At the rear of a welded sheet-steel robot body each side wall turns in by a return 38 mm wide and 1.2 mm thick. A removable panel, also 1.2 mm, must lie flush beside it with a gap of 0.8 mm, and it needs something behind it to land on and screw to. From the return's free edge at mid-height, three M4 screws sit 7 mm towards the panel, at heights of −105, 0 and 105 mm; the return runs on at least 120 mm up and down. A hand may push on the panel with 100 N. Two serve each body, 400 a year.

Panel and return are equally thick, so a flat strip welded behind the return brings the panel flush without a joggle or a spacer. It is laser cut from 1.5 mm DC01, spot welded in and coated with the body.

Of its 30 mm width, 16 mm lie behind the return, enough for a row of spot welds. The other 14 mm reach under the panel, with the screws in the middle. The panel bears on the strip directly, so a push on it goes into the strip and not into the screws.

The panel comes off often and the sheet is too thin to tap, so the threads are self-clinching M4 nuts in 5.4 mm holes, with 4.3 mm of metal left to the edge. The length of 230 mm runs 10 mm past the outer screws, and the corners are rounded to 2 mm.

The part in OpenSCAD (millimetres):

```openscad
// Panel strip. The rear panel's landing behind each return of the shell.
//
// x runs from the strip's edge under the panel towards the side wall, and the return's free edge lies at x = 14;
// y runs along the strip from mid-height, and the face at z = 0 lies against return and panel.
// STRIP_IN and PANEL_SCREW_Y are measured from the robot's middle, PANEL_SCREW_Z from the floor.

$fn = 96;

SHEET = 1.5;
STRIP_IN = 128;
STRIP_WIDTH = 30;
PANEL_SCREW_Y = 135;
PANEL_SCREW_Z = [130, 235, 340];
CLINCH_SHANK = 5.4;
CORNER = 2;

strip_length = PANEL_SCREW_Z[2] - PANEL_SCREW_Z[0] + 20;
eps = 0.01;

// Rectangular pad centred on the origin, with rounded corners.
module pad(size, depth, corner) {
    linear_extrude(depth)
        offset(r = corner)
            square([size[0] - 2 * corner, size[1] - 2 * corner], center = true);
}

// Round holes at spots, up from z = 0.
module holes(spots, d, depth) {
    for (spot = spots)
        translate([spot[0], spot[1], -eps])
            cylinder(d = d, h = depth + 2 * eps);
}

difference() {
    translate([STRIP_WIDTH / 2, 0, 0])
        pad([STRIP_WIDTH, strip_length], SHEET, CORNER);
    holes([for (z = PANEL_SCREW_Z) [PANEL_SCREW_Y - STRIP_IN, z - PANEL_SCREW_Z[1]]], CLINCH_SHANK, SHEET);
}
```
